The operator's buttons on a colour-dispensing machine need a panel. It lies on a 950 mm wide console of 2 mm sheet that slopes at 35° and is 98 mm from top to bottom edge. From the middle of the slope, the console has threads for M4 screws at 135 and 458 mm to either side, 37 mm up and down. It also has three openings, each 54 mm high: one 340 mm long in the middle and two 220 mm long, centred 310 mm to either side. Everything behind the panel must hang in these. Fit a reset button, a start button, a stop button and a lamp, all of the 22 mm type with 25 mm nuts, and nine small keys of the 12 mm type with 15 mm nuts. Hands are often sticky with liquid PVC, and the panel gets wiped with solvent. One per machine, 120 a year.

Solvent and sticky hands wear paint off, so under its grey-brown coat the strip is stainless steel 304, 1.5 mm thick, which does not rust. It stays flat and is simply laser-cut. The console sheet backs it everywhere except over the 54 mm openings, and a press on a button does not need more thickness.

At 940 x 90 mm it covers the openings and stays inside the slope. Eight 4.5 mm holes match the console's threads.

The two green buttons are 380 mm to either side: the left one resets the safety relay, the right one starts. The stop button is at 298 mm on the right and the lamp at 246 mm on the left. Their 22.3 mm holes lie on the centreline, where a 25 mm nut clears the opening's edges. Eight keys form a row at 38.5 mm pitch over the middle opening, 16 mm below the centreline; the ninth sits apart at the left. Their holes are 12.2 mm.

CAD program (CadQuery, mm):

```python
"""Control strip."""

import cadquery as cq

THIN = 1.5
CLEAR = {3: 3.4, 4: 4.5, 5: 5.5, 6: 6.6, 8: 9, 10: 11}  # ISO 273 medium


def row(count, pitch, middle=0):
    return [middle + (k - (count - 1) / 2) * pitch for k in range(count)]


def both(*values):
    return [side * v for v in values for side in (-1, 1)]


def grid(xs, ys):
    return [(x, y) for x in xs for y in ys]


STRIP_W, STRIP_H = 940, 90
STRIP_SCREWS = grid(both(135, 458), both(37))
GREEN_BUTTONS, RED_BUTTON, RED_LAMP = grid(both(380), [0]), [(298, 0)], [(-246, 0)]
KEYS = grid(row(8, 38.5), [-16]) + [(-318, -2)]


strip = (
    cq.Workplane("XY")
    .box(STRIP_W, STRIP_H, THIN, centered=(True, True, False))
    .edges("|Z")
    .fillet(2)
)
holes = (
    cq.Workplane("XY")
    .pushPoints(STRIP_SCREWS)
    .circle(CLEAR[4] / 2)
    .pushPoints(GREEN_BUTTONS + RED_BUTTON + RED_LAMP)
    .circle(22.3 / 2)  # IEC 60947-5-1 cut-out
    .pushPoints(KEYS)
    .circle(12.2 / 2)
    .extrude(THIN)
)

result = strip.cut(holes)
```
